This part joins a lift cylinder's rod to the swivel it hangs from, and leads compressed air out of the swivel. Heights are measured up from the swivel housing's lower end.

- Housing: 50 mm outside, M42 x 1.5 inside for the first 18 mm, then a 3 mm relief, then a 40 mm bore. An M5 x 10 lock screw comes in from the side, 26.5 mm up.
- Spindle: a 14 mm hollow tip ends 16 mm up, with an O-ring between 22 and 25 mm. Its nut and circlip begin at 35 mm. The spindle turns against this part.
- Rod below: M20 x 1.5, 40 mm long, with a 10 mm lock nut.
- Air: 0.8 MPa, through an R1/4 elbow to a 12 mm hose at the side.

It carries 3.7 kN in tension and about 70 N m of bending. 200 a year.

Nearly every feature shares one axis, so I turn the part from C45 and then mill flats and drill the side holes.

The upper end is a 39.9 mm pilot, 15 mm long. It centres the part in the housing's bore, because a thread alone wouldn't keep the O-ring concentric. Below it come the M42 x 1.5 thread and a 50 mm flange that tightens against the housing. The top stands 32 mm up, 3 mm short of the circlip.

A 14.2 mm bore, 18 mm deep, takes the spindle's tip and O-ring. A 7 mm way leads on to the Rp1/4 port, which is cut in one of two flats 36 mm apart. The flats also take a spanner.

The lower end is tapped 33 mm deep for the 30 mm of rod left beyond the lock nut. The blind M5 hole for the lock screw is spotted through the housing once the thread is tight.

CAD program (OpenSCAD, mm):

```openscad
/* Rod adaptor, drawn upside down: z runs down from its top face, which lies 32 mm above the housing's lower end. Its pilot centres it on the spindle's tip. The lock screw's hole is spotted through the housing once the thread is tight. */

$fn = 96;
eps = 0.01;

G14 = [13.16, 1.337];
ROD_THREAD = [20, 1.5];
ADAPTOR_THREAD = [42, 1.5];
G14_CORE = 11.8;
LEAD = 0.8;
RELIEF = 3;
UNDERCUT = 1.1;
THRUST_D = 40;
HOUSING_D = 50;
ADAPTOR_PILOT = 15;
ADAPTOR_IN = 32;
ADAPTOR_FLANGE = 4;
ADAPTOR_LONG = 98;
ADAPTOR_NOSE = 40;
ADAPTOR_FLATS = 36;
ADAPTOR_TAP = 33;
ADAPTOR_LOCK = 5.5;
AIR_WAY = 7;
UNION_BORE = 14.2;
UNION_DEEP = 18;
UNION_OUT = 47;
UNION_TAP = 11;
SIDES = [-1, 1];

PILOT_D = THRUST_D - 0.08;
LOCK_TAP = 7;

pilot = PILOT_D / 2;
thread = ADAPTOR_THREAD[0] / 2;
skin = HOUSING_D / 2;
nose = ADAPTOR_NOSE / 2;
flange = ADAPTOR_IN + ADAPTOR_FLANGE;
bore = UNION_BORE / 2;

// A hole up along z; point leaves a 118 degree drill's cone.
module drill(d, depth, point = false) {
    rotate_extrude()
        polygon([
            [0, -eps], [d / 2, -eps], [d / 2, depth],
            [0, depth + (point ? 0.3 * d : 0)]
        ]);
}

// Blind tapped hole: the core is drilled three pitches further.
module tap(d, pitch, depth) {
    drill(d - pitch, depth + 3 * pitch, point = true);
    drill(d, depth);
}

// Tapped Rp1/4, and drilled on into the air way.
module union_port(radius) {
    drill(G14_CORE, radius - 3, point = true);
    drill(G14[0], UNION_TAP);
}

// The round piece, from its half section (r, z).
module body() {
    rotate_extrude()
        polygon([
            [0, UNION_DEEP], [bore, UNION_DEEP], [bore, 2], [bore + LEAD, 0],
            [pilot - LEAD, 0], [pilot, LEAD], [pilot, ADAPTOR_PILOT],
            [thread, ADAPTOR_PILOT + 1], [thread, ADAPTOR_IN - RELIEF],
            [thread - UNDERCUT, ADAPTOR_IN - RELIEF], [thread - UNDERCUT, ADAPTOR_IN],
            [skin, ADAPTOR_IN], [skin, flange - LEAD], [skin - LEAD, flange],
            [nose, flange], [nose, ADAPTOR_LONG - LEAD],
            [nose - LEAD, ADAPTOR_LONG], [0, ADAPTOR_LONG]
        ]);
}

difference() {
    body();

    translate([0, 0, ADAPTOR_LONG])
        rotate([180, 0, 0])
            tap(ROD_THREAD[0], ROD_THREAD[1], ADAPTOR_TAP);

    // spanner flats
    for (s = SIDES)
        translate([s * (ADAPTOR_FLATS / 2 + 5), 0, flange + 1 + ADAPTOR_LONG / 2])
            cube([10, ADAPTOR_NOSE, ADAPTOR_LONG], center = true);

    drill(AIR_WAY, UNION_OUT + 1, point = true);

    translate([ADAPTOR_FLATS / 2, 0, UNION_OUT])
        rotate([0, -90, 0])
            union_port(ADAPTOR_FLATS / 2);

    translate([0, -PILOT_D / 2, ADAPTOR_LOCK])
        rotate([-90, 0, 0])
            tap(5, 0.8, LOCK_TAP);
}
```
